A lathe tool holder can send coolant through an outside pipe. This screw is the valve that opens and shuts the pipe, and the setter works it by hand with a key.
- It sits in a stepped hole in a steel dial. Depths from the dial's face: 7 mm bore down to 6.1 mm, M5 thread from there to 12.4 mm, and at 13.6 mm the sharp edge of a 2.5 mm inlet hole.
- A 2.5 mm outlet crosses the thread, centred 10.5 mm deep.
- A retaining ring, with its underside 1.5 mm deep, must stop the screw from being wound out.
- Coolant: emulsion at 20 bar. None may escape past the screw at either setting.
- When open, the valve should choke the flow no more than the inlet hole does.
- Yearly need: 300.

A 90° cone on the tip closes on the edge of the inlet hole. One and a half turns lift it 1.2 mm and open about 5.4 mm², against 4.9 mm² for the hole, so the seat is not the tightest point. When open, the thread ends 9.2 mm deep, just above the outlet. If it ended 10 mm deep, it would overlap the outlet by 0.75 mm, leave only about 3.7 of its 4.9 mm² clear and choke the flow more than the inlet hole does. Between thread and cone the stem is only 2.5 mm thick, which lets coolant round it to the outlet. This leaves a gap of 0.85 mm inside the thread's 4.2 mm core; over about 6.2 mm round the outlet's foot and sides, that makes 5.3 mm². A 3.2 mm stem would leave a gap of 0.5 mm and little more than 3 mm². The cone is 3.2 mm wide, so that it covers the inlet's edge, and leaves 5.8 mm² round it in the core. The flow is still to be tested.

The 6.85 mm head carries a groove for an O-ring of 1 mm cord. This stays inside the 7 mm bore at both settings. When open, the head rests against the retaining ring. When shut, it still stands 0.2 mm above the bore's floor, so the cone seats first.

Pressure pushes the screw outward with 2 N/mm² x π x 7² / 4 = 77 N, which the M5 thread carries easily.

I turn it from stainless 304, because it stands in emulsion. A 2.5 mm hexagon socket is broached into the head.

The model, in CadQuery:

```python
"""Selector screw."""

from math import cos, radians, tan
import cadquery as cq

SLIP = 0.02
EDGE = 0.5
DRILL_POINT = 140
PITCH = {2.5: 0.45, 3: 0.5, 4: 0.7, 5: 0.8, 6: 1, 8: 1.25, 10: 1, 15: 1, 32: 1.5}
THIN_W = 1.5
THIN_DEPTH = 0.75
SPOKE_D = 2.5
VALVE_BORE = (7, 6.1)
VALVE_SEAT = 13.6
SELECTOR_TOP, SELECTOR_HEAD, SELECTOR_THREAD = 1.5, 4.7, 9.2  # when open, the thread ends above the outlet
SELECTOR_NECK, SELECTOR_STEM, SELECTOR_CONE, SELECTOR_TIP, SELECTOR_KEY, SELECTOR_TURNS = (3.8, 1.2), 2.5, 3.2, 1.5, 2.5, 1.5


def turned(outline):
    return (
        cq.Workplane("XZ")
        .polyline([(d / 2, z) for d, z in outline])
        .close()
        .revolve(360, (0, 0, 0), (0, 1, 0))
    )


def solid(outline):
    return turned([(0, outline[0][1]), *outline, (0, outline[-1][1])])


def ring(bore, outside, width, z=0):
    return turned([(bore, z), (outside, z), (outside, z + width), (bore, z + width)])


def point_length(d):
    return d / 2 / tan(radians(DRILL_POINT / 2))


def drill(z, d, depth):
    """A hole down from z that ends in the drill's point."""
    return turned([(0, z), (d, z), (d, z - depth), (0, z - depth - point_length(d))])


def shaft_end(d, z, toward=1):
    return [(d, z - toward * EDGE), (d - 2 * EDGE, z)][::toward]


SELECTOR_D, SELECTOR_GLAND = VALVE_BORE[0] - 0.15, EDGE - SELECTOR_HEAD
SELECTOR_APEX = SELECTOR_TURNS * PITCH[5] - VALVE_SEAT - SPOKE_D / 2  # of its 90 degree cone, when open
SELECTOR = [*[(d, SELECTOR_APEX + d / 2) for d in (SELECTOR_TIP, SELECTOR_CONE)],
            (SELECTOR_STEM, SELECTOR_APEX + SELECTOR_CONE / 2), (SELECTOR_STEM, -SELECTOR_THREAD),
            *shaft_end(5, -SELECTOR_THREAD, -1), (5, -SELECTOR_HEAD), (SELECTOR_D, -SELECTOR_HEAD), (SELECTOR_D, -SELECTOR_TOP)]

key = (
    cq.Workplane("XY", origin=(0, 0, -SELECTOR_TOP))
    .polygon(6, (SELECTOR_KEY + 2 * SLIP) / cos(radians(30)))
    .extrude(-SELECTOR_KEY)
)

result = (
    solid(SELECTOR)
    .cut(ring(SELECTOR_NECK[0], 5, -SELECTOR_NECK[1], -SELECTOR_HEAD))
    .cut(ring(VALVE_BORE[0] - 2 * THIN_DEPTH, VALVE_BORE[0], THIN_W, SELECTOR_GLAND))
    .cut(key)
    .cut(drill(-SELECTOR_TOP, SELECTOR_KEY, SELECTOR_KEY))
)
```
